The brake lever of a pedal robot turns on a thin ball bearing, 80 × 100 × 10 mm, which lies flush in one face of the lever's 120 mm ring; this part keeps the outer race in its seat. The bearing's seal and inner parts reach out to 94.4 mm diameter and must stay free. The rod's 750 N acts 16.5 mm to one side of the bearing's middle and a roller's 2.1 kN just under 2 mm to the other, so one edge of the race is pushed out with about 150 N. A cam turns past 4 mm from the lever's face, and the roller on it comes in to 65 mm from the axis. Sixty a year are wanted.

With only 4 mm to the cam, the part has to be a flat ring with nothing standing on it. It is 3 mm thick, which leaves 1 mm of air.

Its 95 mm bore covers the outer race by 2.5 mm all round and stays clear of the seal. Its outside matches the lever's ring at 120 mm, 5 mm inside the roller's path.

Ten M3 screws on a 110 mm circle run down the middle of the metal between seat and rim. They are countersunk, because a raised head would strike the cam. They stand 34 mm apart, so the ring is held close to wherever the 150 N lifts.

6061-T6 plate is laser-cut, and the holes are drilled and countersunk in a jig.

CAD program (CadQuery, mm):

```python
"""Retainer."""

import cadquery as cq

CLEARANCE = {3: 3.4, 4: 4.5, 5: 5.5, 6: 6.6, 8: 9}
SUNK_HEAD = 2.24  # ISO 10642: head diameter over thread diameter
RING_D = 120
LIP_D = 95
RETAINER_T, RETAINER_PCD, RETAINER_SCREWS = 3, 110, 10


result = (
    cq.Workplane("XY")
    .circle(RING_D / 2)
    .circle(LIP_D / 2)
    .extrude(RETAINER_T)
    .faces(">Z")
    .workplane(origin=(0, 0, RETAINER_T))
    .polarArray(RETAINER_PCD / 2, 0, 360, RETAINER_SCREWS)
    .cskHole(CLEARANCE[3], SUNK_HEAD * 3, 90)
)
```
